Three lamps on an underwater vehicle share one supply lead. Their joints must survive 150 m of water for the vehicle's life, with no service. Design the shell in which the joints are made and potted in epoxy.

- Leads: four, each 4 mm across its round sheath. Two arrive from each end, along the box.
- Each cut sheath must lie 20 mm deep in resin, or water creeps in along the wires.
- The shell has to hold liquid resin while it sets, mouth up, with the leads in place.
- Fixing: two M5 threads in the deck, 76 mm apart, in line with the leads' direction. The leads must pass the screw heads, which are 9.5 mm across and 2.75 mm high.
- Room: a strip of deck 30 mm wide and 100 mm long, centred on the screws.
- Quantity: 60 a year.

Potting solves the depth problem: a box full of resin has no air for 1.5 MPa to crush. The shell then only has to hold liquid, so 2 mm walls of sintered PA12 are enough, and the process needs no tooling.

The tray is 26 x 64 x 12 mm. Inside, 60 mm of length gives each sheath its 20 mm at either end and leaves 20 mm in the middle for the joints.

The sheaths enter through 4 mm holes in the end walls. They fill these holes and so dam the resin. The holes lie 7 mm to each side of the centre line, with their axes 5 mm above the deck. There the leads pass the screw heads.

Two tabs, 2 mm thick and 12 mm wide, reach out to the screws. That makes the part 88 mm long. The mouth is open on top, for pouring and for a look at the joints before they are buried.

CAD program (CadQuery, mm):

```python
"""Splice box. The floor is closed and the four leads fill their holes, so it holds the resin."""

import cadquery as cq

CLEAR = {2: 2.4, 3: 3.4, 3.5: 4, 4: 4.5, 5: 5.5, 6: 6.6, 8: 8.5, 10: 10.5}
SPLICE_BOX = (26, 64, 12)
SPLICE_WALL = 2
SPLICE_SCREW_Y = 38
SPLICE_TAB = 12
SPLICE_LEAD_X, SPLICE_LEAD_Z = 7, 5
SMALL_LEAD_D = 4
SIDES = (-1, 1)


def resin_room(box):
    return (
        cq.Workplane("XY")
        .workplane(offset=SPLICE_WALL)
        .rect(box[0] - 2 * SPLICE_WALL, box[1] - 2 * SPLICE_WALL)
        .extrude(box[2])
        .edges("|Z")
        .fillet(1)
    )


tabs = (
    cq.Workplane("XY")
    .slot2D(2 * SPLICE_SCREW_Y + SPLICE_TAB, SPLICE_TAB, 90)
    .extrude(SPLICE_WALL)
)
leads = (
    cq.Workplane("XZ")
    .pushPoints([(i * SPLICE_LEAD_X, SPLICE_LEAD_Z) for i in SIDES])
    .circle(SMALL_LEAD_D / 2)
    .extrude(SPLICE_BOX[1] / 2, both=True)
)

box = (
    cq.Workplane("XY")
    .rect(*SPLICE_BOX[:2])
    .extrude(SPLICE_BOX[2])
    .edges("|Z")
    .fillet(3)
    .union(tabs)
    .cut(resin_room(SPLICE_BOX))
    .faces("<Z")
    .workplane(origin=(0, 0, 0))
    .pushPoints([(0, j * SPLICE_SCREW_Y) for j in SIDES])
    .hole(CLEAR[5])
    .cut(leads)
)

result = box
```
